The first segment of a robot finger is painted metal. It needs a soft, grippy cover that users can replace without tools.

The cover lies in a recess 0.45 mm deep that runs all round the segment. Measured from the knuckle (y toward the palm, z toward the tip):

- the recess floor is a rounded section, 14.0 mm wide from y -9.55 to 8.25 at z 15, and 13.5 mm wide from y -9.85 to 5.15 at z 26
- its lower edge slants from z 0.2 at the back to z 7 at the palm side; its upper edge is at z 27.2
- along the lower edge its depth varies: about 0.6 mm in the middle of the back, 0.33 mm in the middle of the palm side

Requirements: no slipping when an object is gripped on the palm side; no edge that catches; at least 2 mm left between neighbouring fingers, which stand 18.4 mm apart. It goes on over the fingertip. 4,000 a year.

Fitting over the fingertip and holding without glue both call for stretch. I mould the sleeve in silicone as a closed tube, pressed between two halves round a core. Its inside is 0.15 mm under the recess floor all round, about 2% on the half width, so it grips by its own tension, and the recess keeps it from sliding.

The wall is moulded 0.75 mm thick, and the stretch thins it by only 2%. Fitted, it is about 0.73 mm thick: 0.45 mm fills the recess and 0.28 mm stands proud, so that objects touch silicone before paint. The proud part makes the finger about 15.6 mm wide at most and leaves 2.8 mm to its neighbour.

The stretch lifts the outside almost as much as the inside, so the outside too is moulded 0.15 mm further in. Over the last millimetre at each end it falls to 0.3 mm under the segment's face, where the wall is 0.3 mm thick. Ends moulded level with that face would stand about 0.14 mm above the paint when fitted, and 0.26 mm in the middle of the palm side's lower edge, and could catch. These lie about 0.16 mm below the paint, and 0.04 mm below it in the middle of the palm side's lower edge.

The palm side has eleven staggered rows of dots, 1.1 mm across and 0.3 mm high, for grip. The ends follow the recess with 0.05 mm of play.

The part in CadQuery (millimetres):

```python
"""Finger sleeve."""

import math
import cadquery as cq

FIRST_ROWS = [(-9.2, -2, 11, -2, 7.5, 0.82, 0.76), (-9.6, 6, 10.8, 6, 7.5, 0.82, 0.76), (-10, 15, 8.7, 15, 7.45, 0.82, 0.76), (-10.3, 26, 5.6, 26, 7.2, 0.82, 0.78), (-10.3, 29, 5.2, 29, 7.1, 0.82, 0.8)]
SLEEVE_SUNK, SLEEVE_PROUD, STRETCH = 0.45, 0.3, 0.15  # STRETCH: inside and outside are moulded so much further in than they lie when fitted
SLEEVE_BEVEL, END_SUNK = 1, 0.15  # over this length a finger sleeve's ends fall, when fitted, to so far under the segment's face
SLEEVE_FROM, SLEEVE_TO = ((-12, -0.6), (13, 7.8)), ((-12, 27.2), (9, 27.2))
DOT_D, DOT_H, DOT_SLOPE = 1.1, 0.3, 35


def even(rows, count):
    """Rows at even steps, on curves through the given ones that never overshoot them."""
    steps = [math.dist(a, b) for a, b in zip(rows, rows[1:])]
    rates = [[(v - u) / h for u, v in zip(a, b)] for a, b, h in zip(rows, rows[1:], steps)]
    slopes = [rates[0], *([2 * p * q / (p + q) if p * q > 0 else 0 for p, q in zip(a, b)] for a, b in zip(rates, rates[1:])), rates[-1]]
    starts, out = [sum(steps[:k]) for k in range(len(steps))], []
    for i in range(count):
        s = i * sum(steps) / (count - 1)
        k = sum(start <= s for start in starts) - 1
        t, h = (s - starts[k]) / steps[k], steps[k]
        out.append([(1 + 2 * t) * (1 - t) ** 2 * a + t * (1 - t) ** 2 * h * p + t * t * (3 - 2 * t) * b + t * t * (t - 1) * h * q
                    for a, b, p, q in zip(rows[k], rows[k + 1], slopes[k], slopes[k + 1])])
    return out


def limb_section(row, grow=0.0, lean=0.03):
    """A section of a finger, the whole ring; full is 0.55 for an ellipse and 1 for nearly square; lean gives the feet their draft."""
    y0, z, y1, _, half, full, full_b = row
    y0, y1, rise = y0 - grow, y1 + grow, half + grow
    mid, reach, slant = (y0 + y1) / 2, (y1 - y0) / 2, rise * lean
    low, low_side = y0 + slant * full, mid - reach * full
    high, high_side = y1 - slant * full_b, mid + reach * full_b
    return (
        cq.Workplane("XY", origin=(0, 0, z))
        .bezier([(0, y0), (rise * full, low), (rise, low_side), (rise, mid)])
        .bezier([(rise, mid), (rise, high_side), (rise * full_b, high), (0, y1)])
        .bezier([(0, y1), (-rise * full_b, high), (-rise, high_side), (-rise, mid)])
        .bezier([(-rise, mid), (-rise, low_side), (-rise * full, low), (0, y0)])
        .wire()
        .val()
    )


def limb(grow=0.0):
    return cq.Solid.makeLoft([limb_section(r, grow) for r in even(FIRST_ROWS, 10)])


def dot(at, out, d, sunk=0.2):
    slope = math.tan(math.radians(DOT_SLOPE))
    r, length = d / 2 + sunk * slope, sunk + DOT_H
    return cq.Solid.makeCone(r, r - length * slope, length, at - out * sunk, out)


def dots(skin, spots):
    """Grip dots on the +Y face of a skin, at (x, z)."""
    made = []
    for x, z in spots:
        inside = cq.Edge.makeLine(cq.Vector(x, 0, z), cq.Vector(x, 20, z)).intersect(skin)
        at = max((v.Center() for v in inside.Vertices()), key=lambda p: p.y)
        normal = skin.facesIntersectedByLine((x, 20, z), (0, 1, 0))[0].normalAt(at)
        made.append(dot(at, normal * math.copysign(1, normal.y), DOT_D))
    return cq.Compound.makeCompound(made)


def staggered(x_pitch, z_pitch, z0, rows, half):
    """Spots in rows, every other one shifted by half a pitch; half(z) is how far out they go."""
    return [(i * x_pitch / 2, z0 + k * z_pitch) for k in range(rows) for i in range(-20, 21) if (i + k) % 2 == 0 and abs(i * x_pitch / 2) <= half(z0 + k * z_pitch)]


skin = limb(SLEEVE_PROUD - STRETCH)
sunk_skin = limb(-END_SUNK - STRETCH)
room = limb(-SLEEVE_SUNK - STRETCH)

span = (
    cq.Workplane("YZ")
    .polyline(list(SLEEVE_FROM + SLEEVE_TO[::-1]))
    .close()
    .offset2D(-(0.05 + SLEEVE_BEVEL), "intersection")
    .extrude(14, both=True)
)
outer = cq.Workplane(obj=skin).intersect(span)

for end in outer.faces("%PLANE").vals():
    normal = end.normalAt()
    plane = cq.Face.makePlane(100, 100, end.Center() + normal * SLEEVE_BEVEL, normal)
    tip = plane.intersect(sunk_skin).clean().Faces()[0]
    outer = outer.union(cq.Workplane(obj=cq.Solid.makeLoft([end.outerWire(), tip.outerWire()], True)))

outer = outer.union(cq.Workplane(obj=dots(skin, staggered(3.3, 1.5, 10, 11, lambda z: 5))))

result = outer.cut(cq.Workplane(obj=room))
```
